Each side of a stacker's fork carriage needs a plate that carries two guide rollers and joins the rest of the carriage. y runs rearward from the front of the mast's outer posts, z up from the forks' top.

Rollers: axes at y 40, z 25 and 370, on stubs with 25 mm spigots, 5 long, and 44 mm shoulders, welded in from outside. A roller's middle is 20.5 mm off the plate. With 1,400 kg on the forks each roller presses with 15 kN, the upper rearward on the carriage, the lower forward.

On the inside these butt against the plate: the 8 mm carriage front at y -60 to -52, from z -60 up to z 358, where it leans back at 45° to z 392; and two 40 mm square bars at y 4 to 44, centred on z 70 and 300. A lift chain's lug, 20 thick with its underside at z 160, reaches from y 36 to 97 and pulls up with 7.4 kN. The chain's anchor, 28 mm across, stands over it at y 82, right behind the plate, and the chain, 16 mm thick, runs up from there.

The mast's cross tie passes at y 98; the floor comes up to z -90. 400 a year.

Everything here meets in one plane, so a flat plate does the work: S355, 15 mm thick, laser-cut with its roller holes, which keeps the two axes 345 mm apart without later boring.

The rollers stand off the plate, so they also try to twist it. From roller middle to plate middle is 28 mm: 15 kN gives 0.42 kNm. Spread over 100 mm of height, that is about 112 MPa. A 10 mm plate, with a lever of 25.5 mm, would see 230. In its own plane the plate is 122 mm deep at the upper bar. The upper roller is 70 mm from its bar, and 1.05 kNm there makes only 28 MPa.

The rear edge, at y 68 beside the rollers and y 64 between them, stays well clear of the cross tie. A notch from z 158.5 to 180 takes the chain's lug, so its pull presses up against the plate's edge and doesn't hang on the weld alone. Rolled plate of 20 mm can run about 1 mm over, and wouldn't go into a notch of just its own height: so the notch is 1.5 mm higher, and the lug is held against the upper edge while it is welded. The front edge lies 2 mm behind the carriage front's face, which leaves room for a weld, and its top corner is cut at 45° to follow the leaning part.

The stubs set the plate's outline at the rear and the top. A 5 mm fillet weld round a 44 mm shoulder needs 5 mm of plate beside it. With a rear edge at y 64 all the way up and a top edge at z 395 there would be only 2 at the rear, just where the lower roller pulls at the weld, and 3 at the top. So the rear edge goes out to y 68 below z 100 and above z 330, and the top edge up to z 398, which leaves 6 mm at both. Between them the rear edge draws in to y 64, 4 mm clear of the chain's anchor, also while that is lifted in over its lug. Higher up, the chain passes 6 mm behind the plate.

The model, in CadQuery:

```python
"""Carriage cheek."""

import cadquery as cq

POST_D = 116
INNER_Y = -18
TRACK_Y = INNER_Y + POST_D / 2
SPIGOT_D = 25
HEEL_Y = -60
FORK_H = 60
CHEEK_T = 15
CHEEK_H = 398
CHEEK_BACK = 64
CHEEK_WIDE = 68  # the rear edge beside the rollers, for the 5 mm fillet weld round their stubs
CHEEK_WAIST = (100, 330)  # between these it draws in to CHEEK_BACK, clear of the chain's anchor
CARRIAGE_ROLLER_Z = (25, 370)
LUG_T = 20
LUG_Y = (36, 97)
LUG_Z = 160
LUG_PLAY = 1.5  # under the lug, as rolled plate can run over; the lug is welded in against the notch's upper edge

front = HEEL_Y + 2
cheek = (
    cq.Workplane("YZ")
    .polyline([
        (front, -FORK_H), (10, -FORK_H), (CHEEK_WIDE, -15), (CHEEK_WIDE, CHEEK_WAIST[0]), (CHEEK_BACK, CHEEK_WAIST[0] + 10),
        (CHEEK_BACK, LUG_Z - LUG_PLAY), (LUG_Y[0], LUG_Z - LUG_PLAY), (LUG_Y[0], LUG_Z + LUG_T), (CHEEK_BACK, LUG_Z + LUG_T),
        (CHEEK_BACK, CHEEK_WAIST[1] - 10), (CHEEK_WIDE, CHEEK_WAIST[1]), (CHEEK_WIDE, CHEEK_H), (front + 35, CHEEK_H),
        (front, CHEEK_H - 35),
    ])
    .close()
    .extrude(CHEEK_T / 2, both=True)
)
for y, z, radius in [(10, -FORK_H, 20), (CHEEK_WIDE, -15, 20), (CHEEK_WIDE, CHEEK_H, 20),
                     (front + 35, CHEEK_H, 5), (front, CHEEK_H - 35, 5)]:
    cheek = cheek.edges(cq.selectors.NearestToPointSelector((0, y, z))).fillet(radius)

cheek = (
    cheek.faces(">X")
    .workplane(origin=(0, 0, 0))
    .pushPoints([(TRACK_Y, z) for z in CARRIAGE_ROLLER_Z])
    .hole(SPIGOT_D)
)

result = cheek
```
